Close one side of a rotating camera head. Origin: pan axis crossing the head's axis; x across, y rearward, z outward; mm.

- The head is a cylinder of 37 radius with a ball-shaped front, and meets a rear ring at y = 87.
- The cover sits over a flat tine at z = 22: 49 wide, front rounded at 24.5 about the origin, 3.5 fillets at the ring. Beside the tine it may reach down to z = 15.
- An O-ring of 1.2 cord lies in the tine, 0.9 deep, along x = ±19, y = -19 to 81.
- M2 threads at z = 22: (0, -22.3) and x = ±22.3, y = 10, 46, 82.5. At z = 15: x = ±27.5, y = 62.5, 70.5, 78.5.
- Contents, between y = -13 and 77, stand to z = 30 within x = ±16.4, ahead of y = 0 within 16.4 of the pan axis, and behind y = 70 within x = ±13. From y = -1 to 70 they stand to 32.6 within x = ±10.6.
- 1.2 bar inside, 250 N from a hand outside, sewage. 200 a year.

The cover has to be stiff, tight and round outside, at a volume too small for a casting tool. I mill it from 6061 and anodise it black.

Outside it completes the head's 37 mm radius. Inside, the pocket is stepped, because the round shell is highest in the middle: up to z = 30.5 out to x = ±17, and to 33 within ±11. The wall is about 2.1 mm thick where a pocket's edge comes nearest the curve, and is 4 mm on the centre line.

The skirt fits round the tine with 0.1 mm of play, which locates the cover and takes sideways pushes. A hand that presses inward bears on the tine's flat face at z = 22.

Gas presses on about 3,650 mm2 inside the O-ring: 440 N, or some 63 N on each of the seven screws round it. Six more hold the skirt. All heads are sunk in 4.2 mm counterbores. A fine line, 0.4 mm deep, runs round the cover at z = 22.

The model, in CadQuery:

```python
"""Cheek cover."""

import math
import cadquery as cq

HEAD_R = 37
SLOT_Z = 15
CHEEK_END = 87
SEAM_Z, SEAM_DEEP = 22, 0.4  # the fine line round each cheek
TINE_X, TINE_TOP, TINE_FILLET = 24.5, 22, 3.5
CHEEK_POCKETS = [((17, 79, 5), 30.5), ((11, 76, 5), 33)]
CHEEK_SCREWS = [(0, -22.3)] + [(x, y) for x in (-22.3, 22.3) for y in (10, 46, 82.5)]
SKIRT_SCREWS = [(x, y) for x in (-27.5, 27.5) for y in (62.5, 70.5, 78.5)]
CHEEK_SEAT, SKIRT_SEAT, CHEEK_HOLE, CHEEK_CBORE, CHEEK_PLAY = 24.5, 18.5, 2.2, 4.2, 0.1


def arch(z, height, r, end):
    """A block with a half-round front of radius r about the origin and a square back at y = end."""
    return (
        cq.Workplane("XY", origin=(0, 0, z))
        .moveTo(-r, 0)
        .threePointArc((0, -r), (r, 0))
        .lineTo(r, end)
        .lineTo(-r, end)
        .close()
        .extrude(height)
    )


def head():
    """The head's outside: a cylinder with a round nose."""
    s = HEAD_R * math.sqrt(0.5)
    return (
        cq.Workplane("XY")
        .moveTo(0, -HEAD_R)
        .threePointArc((s, -s), (HEAD_R, 0))
        .lineTo(HEAD_R, CHEEK_END - CHEEK_PLAY)
        .lineTo(0, CHEEK_END - CHEEK_PLAY)
        .close()
        .revolve(360, (0, 0), (0, 1))
    )


def tine(z, height, grow=0, flare=TINE_X + TINE_FILLET + 1, back=CHEEK_END + 1):
    """A tine of the fork, with its fillets into the rear ring."""
    x, end, r = TINE_X + grow, CHEEK_END - grow, TINE_FILLET - grow
    return (
        cq.Workplane("XY", origin=(0, 0, z))
        .moveTo(-x, 0)
        .threePointArc((0, -x), (x, 0))
        .lineTo(x, end - r)
        .tangentArcPoint((x + r, end), relative=False)
        .lineTo(flare, end)
        .lineTo(flare, back)
        .lineTo(-flare, back)
        .lineTo(-flare, end)
        .lineTo(-x - r, end)
        .tangentArcPoint((-x, end - r), relative=False)
        .close()
        .extrude(height)
    )


def seam(height):
    r = math.sqrt(HEAD_R ** 2 - SEAM_Z ** 2) - SEAM_DEEP
    return (
        cq.Workplane("XY", origin=(0, 0, SEAM_Z))
        .rect(3 * HEAD_R, 3 * CHEEK_END)
        .extrude(height)
        .cut(arch(SEAM_Z, height, r, CHEEK_END + 1))
    )


above_slot = cq.Workplane("XY", origin=(0, 0, SLOT_Z)).rect(3 * HEAD_R, 3 * CHEEK_END).extrude(HEAD_R)

cover = (
    head()
    .intersect(above_slot)
    .cut(seam(1))
    .cut(tine(SLOT_Z, TINE_TOP - SLOT_Z, CHEEK_PLAY))
)
for (r, end, corner), top in CHEEK_POCKETS:
    cover = cover.cut(arch(TINE_TOP, top - TINE_TOP, r, end).edges("|Z and >Y").fillet(corner))
for screws, seat in ((CHEEK_SCREWS, CHEEK_SEAT), (SKIRT_SCREWS, SKIRT_SEAT)):
    cover = (
        cover.copyWorkplane(cq.Workplane("XY", origin=(0, 0, HEAD_R)))
        .pushPoints(screws)
        .cboreHole(CHEEK_HOLE, CHEEK_CBORE, HEAD_R - seat, depth=HEAD_R)
    )

result = cover
```
